Design the core of a free-running wheel, 25 mm across, for a light floor robot that steers by its wheels' sideways grip. It joins a soft tyre, with a bore of 13.6 mm and a width of 15 mm, to two 684 ball bearings (4 x 9 x 4 mm) whose outer faces are 14 mm apart. They run on a 4 mm journal, 14.3 mm long, between a 6 mm shoulder inside and a screw with a 5 mm head, 2.1 mm high, outside. Each wheel carries about 2 N, and sideways forces push the tyre along its seat in either direction. The robot works on a dry, chalk-dusted floor, and twenty wheels are made a year.

Twenty small round parts suit the lathe, and 6061-T6 gives firm bearing seats at little weight.

The tyre's seat is 14 mm across, which stretches the 13.6 mm bore by 0.4 mm and holds it without glue. A flange 16 mm across and 1 mm thick at the inner end stops the tyre from creeping towards the robot; outwards, its grip on the knurled seat holds it. On a smooth seat only friction would resist the outward push, and it fades as the stretched tyre relaxes. So the seat gets a diamond knurl of 0.5 mm pitch, 14 mm across its crests, which bite into the tyre's bore. It is rolled on a blank turned to about 13.7 mm, before the hub is bored, so that the rolls' pressure can't distort the bearing seats. The program draws the seat plain, at the diameter of the crests, and calls for the knurl in a comment.

Each bearing is pressed into a seat of 8.99 mm. Between the seats the bore narrows to 7.8 mm, so both outer rings meet a shoulder while the inner rings stay free. This sets the bearings' outer faces 14 mm apart and their centres 10 mm apart, which resists tilting.

The hub is 16 mm long, so the outer bearing lies 2 mm deep and most of the screw's head is sunk in the recess. Small chamfers lead in the bearings and the tyre.

The part in CadQuery (millimetres):

```python
"""Wheel hub."""

import cadquery as cq

BEARING_PRESS = 0.01
LEAD_IN = 0.3
WHEEL_W = 16
HUB_D = 14  # across the crests of the tyre seat's diamond knurl, 0.5 pitch, which is rolled before boring and not drawn
HUB_FLANGE_D, HUB_FLANGE_T, HUB_WAIST = 16, 1, 7.8
WHEEL_BEARING_D = 9
WHEEL_BEARING_W = 4
WHEEL_SEAT = WHEEL_BEARING_D - BEARING_PRESS
WHEEL_STACK = 14

hub = (
    cq.Workplane("XY")
    .circle(HUB_D / 2)
    .extrude(WHEEL_W)
    .union(cq.Workplane("XY").circle(HUB_FLANGE_D / 2).extrude(HUB_FLANGE_T))
    .faces(">Z")
    .workplane(origin=(0, 0, WHEEL_W))
    .hole(HUB_WAIST)
    .faces("<Z")
    .workplane(origin=(0, 0, 0))
    .hole(WHEEL_SEAT, WHEEL_BEARING_W)
    .faces(">Z")
    .workplane(origin=(0, 0, WHEEL_W))
    .hole(WHEEL_SEAT, WHEEL_W - WHEEL_STACK + WHEEL_BEARING_W)
)
hub = hub.faces(">Z").edges().chamfer(LEAD_IN)
hub = hub.faces("<Z").edges(cq.selectors.RadiusNthSelector(0)).chamfer(LEAD_IN)

result = hub
```
